This shell carries the lens of a small drone's tilting camera. Take the tilt axis as zero, with the camera looking down and the nose toward −y. The rear shell joins it at height 0, by two 1.4 mm screws that come down at (±9, 6.2) and reach 3.8 mm below the joint. Ahead of y −8 the rear shell's wall runs on down outside this one as a visor, to height −4.6 in the middle, where its inner face lies at y −13.3. Inside are a camera module, 8 × 8 × 3 mm with a lens 6 mm across and 1 mm long, and the lower end of a servo, x −3.2 to 12.8 and y ±3.1, which comes down to −3.4 and twists the housing with up to 15 N mm. The housing turns in 6.2 mm bores in two cheeks, with inner faces at x ±18.2, and is hollow there, for leads at −x and for the servo's 3 mm shaft at +x, which is held in the cheek. The ground is 20.5 mm below the axis, and 8 mm must stay clear through the whole 90° from down to ahead. 100,000 are needed a year.

Ground clearance allows 12.5 mm below the axis. I end the snout at 10.2 mm, and what swings lowest during the tilt stays within 10.4.

The module lies on the snout's floor, its lens in a 6.2 mm hole. That puts its back 2.3 mm clear of the servo, enough for its leads. The lens ends level with a recess 0.5 mm deep, so on a flat surface the rim touches first and the glass doesn't scratch.

The shell is moulded in ABS with 1.0 mm walls and steps in from the joint to the snout, so that it draws straight off the core. This sets the snout's front corners, at (±7.6, −12.2). At y −12.6 they would stand 0.16 mm further out than the wall above them at height −3.6, and the inside would follow by 0.14 mm, so the wall would catch in the mould. At y −12.2 they stand 0.24 mm further in than that wall, which gives it draft all the way down. Each trunnion is split along its axis, half here and half on the rear shell, which gives a hollow bearing without slides. Ribs hold the end of the servo's case against its own twist. Two 3.2 mm bosses, run into the wall behind them, take the screws.

CAD program (CadQuery, mm):

```python
"""Camera front."""

import math
import cadquery as cq

WALL = 1.0
STOUT = 1.15
DRAFT = 1.5
PILOT = 1.1
BOSS = 3.2
GRIP = 4.6
TRUNNION, TRUNNION_BORE, TRUNNION_END, HUB_RADIUS, HUB_END = 6, 4, 19.7, 7.7, 18  # hollow for the leads and the servo's shaft
CAMERA_FRONT = [(0, -13.1), (9.8, -12.35), (15.2, -6.4), (15.2, 8.2), (13.4, 9.6), (0, 9.6)]
SNOUT = [(0, -12.8), (7.6, -12.2), (8.8, -11), (8.8, 0.5), (7.6, 1.8), (0, 1.8)]  # its front corners stay inside the wall above, for draft
SNOUT_END = -10.2
BEZEL = 1
LENS_Y = -5.6
CAMERA_SCREWS = [(-9, 6.2), (9, 6.2)]
LENS = 6
SERVO = (-3.2, -3.1, 12.8, 3.1, -3.4, 10)


def lean(height, draft=DRAFT):
    return abs(height) * math.tan(math.radians(draft))


def both(half):
    """A whole outline from its right half."""
    return half + [(-x, y) for x, y in reversed(half) if x]


def inset(points, depth):
    """An outline moved inward."""
    sense = math.copysign(1, sum(a[0] * b[1] - b[0] * a[1] for a, b in zip(points, points[1:] + points[:1])))
    moved = []
    for before, here, after in zip(points[-1:] + points, points, points[1:] + points[:1]):
        a, b = ((cq.Vector(q) - cq.Vector(p)).normalized() for p, q in ((before, here), (here, after)))
        step = sense * depth / (1 + a.dot(b))
        moved.append((here[0] - (a.y + b.y) * step, here[1] + (a.x + b.x) * step))
    return moved


def rect(x0, y0, x1, y1):
    return [(x0, y0), (x1, y0), (x1, y1), (x0, y1)]


def stack(*levels):
    """A solid with flat facets through (outline, height) levels."""
    wires = [cq.Wire.makePolygon([cq.Vector(x, y, z) for x, y in points], close=True) for points, z in levels]
    return cq.Workplane(obj=cq.Solid.makeLoft(wires, True))


def prism(points, root, tip, draft):
    """An outline at height root, drawn to height tip with draft."""
    return stack((points, root), (inset(points, lean(tip - root, draft)), tip))


def block(x0, y0, x1, y1, root, tip, draft=0.75):
    return prism(rect(x0, y0, x1, y1), root, tip, draft)


def post(x, y, diameter, root, tip, draft=0.75):
    """A boss that has its diameter at the tip and grows toward the root."""
    return cq.Workplane(obj=cq.Solid.makeCone(
        diameter / 2 + lean(tip - root, draft), diameter / 2, abs(tip - root),
        cq.Vector(x, y, root), cq.Vector(0, 0, tip - root)))


def drum(radius, x0, x1, bevel, depth):
    """A drum on the tilt axis whose ends have draft both ways from the level split."""
    radius, x0, x1 = radius - depth, x0 + depth, x1 - depth
    bevel -= 0.58 * depth
    profile = [(x0 - 1, 0), (x0 - 1, radius), (x1 - bevel, radius), (x1 + 0.3, radius - bevel - 0.3), (x1 + 0.3, 0)]
    barrel = cq.Workplane("XY").polyline(profile).close().revolve(360, (0, 0, 0), (1, 0, 0))
    plan = rect(x0, -20, x1, 20)
    return barrel.intersect(stack((inset(plan, lean(12, 1)), -12), (plan, 0), (inset(plan, lean(12, 1)), 12)))


def hubs(depth):
    return drum(HUB_RADIUS, 8, HUB_END, 0.8, depth * STOUT / WALL).mirror("YZ", union=True)


def trunnions(diameter, start, end):
    return (
        cq.Workplane("YZ", origin=(start, 0, 0))
        .circle(diameter / 2)
        .extrude(end - start)
        .mirror("YZ", union=True)
    )


def servo_ribs(root, tip):
    """Cradles round the servo's case."""
    x0, y0, x1, y1, z0, z1 = SERVO
    return [
        block(x, -4.4, x + STOUT + 0.1, back, root, tip, 0.6)
        .cut(block(x - 1, y0 - 0.1, x + 2, y1 + 0.1, z0 - 0.1, z1 + 0.1, 0))
        for x, back in ((x0 + 7.6, 4.4), (x1 - 4.9, 5.4))
    ]


def camera_lugs(diameter, root):
    """Screw bosses that run into the wall behind them."""
    return [
        post(x, y, diameter, root, 0)
        .union(block(x - diameter / 2 + 0.1, y, x + diameter / 2 - 0.1, 12, root, 0))
        for x, y in CAMERA_SCREWS
    ]


def camera_front_skin(depth):
    plan, snout = inset(both(CAMERA_FRONT), depth), inset(both(SNOUT), depth)
    waist = [((a + 2 * c) / 3 + (a - c) * 0.08, (b + 2 * d) / 3 + (b - d) * 0.2) for (a, b), (c, d) in zip(inset(plan, 0.25 * depth), snout)]
    bezel = [((a + 9 * c) / 10, (b + 9 * d) / 10) for (a, b), (c, d) in zip(waist, snout)]
    return stack(
        (inset(plan, -lean(1 + depth)), 1 + depth),
        (inset(plan, lean(3)), -3.6 + 0.6 * depth),
        (waist, -6.6 + 0.6 * depth),
        (bezel, SNOUT_END + BEZEL + 0.8 * depth),
        (snout, SNOUT_END + 1.5 * depth),
    )


floor = SNOUT_END + 1.5 * WALL
front = (
    camera_front_skin(0)
    .union(hubs(0))
    .union(trunnions(TRUNNION, HUB_END - 0.5, TRUNNION_END))
    .cut(camera_front_skin(WALL))
    .cut(hubs(WALL))
    .cut(trunnions(TRUNNION_BORE, 15, TRUNNION_END + 1))
    .cut(cq.Workplane("XY").box(60, 60, 20, centered=(True, True, False)))
)

for inner in servo_ribs(floor - 0.5, -0.5) + camera_lugs(BOSS, SNOUT_END):
    front = front.union(inner.intersect(camera_front_skin(WALL / 2)))

front = front.cut(cq.Workplane("XY").pushPoints(CAMERA_SCREWS).circle(PILOT / 2).extrude(-GRIP + 0.2))

# the bezel's recess and the lens hole
front = front.cut(prism(inset(both(SNOUT), 1.1), SNOUT_END - 0.1, SNOUT_END + 0.5, 10)).cut(
    cq.Workplane("XY", origin=(0, LENS_Y, SNOUT_END - 1))
    .circle((LENS + 0.2) / 2)
    .extrude(floor + 0.1 - (SNOUT_END - 1))
)

result = front
```
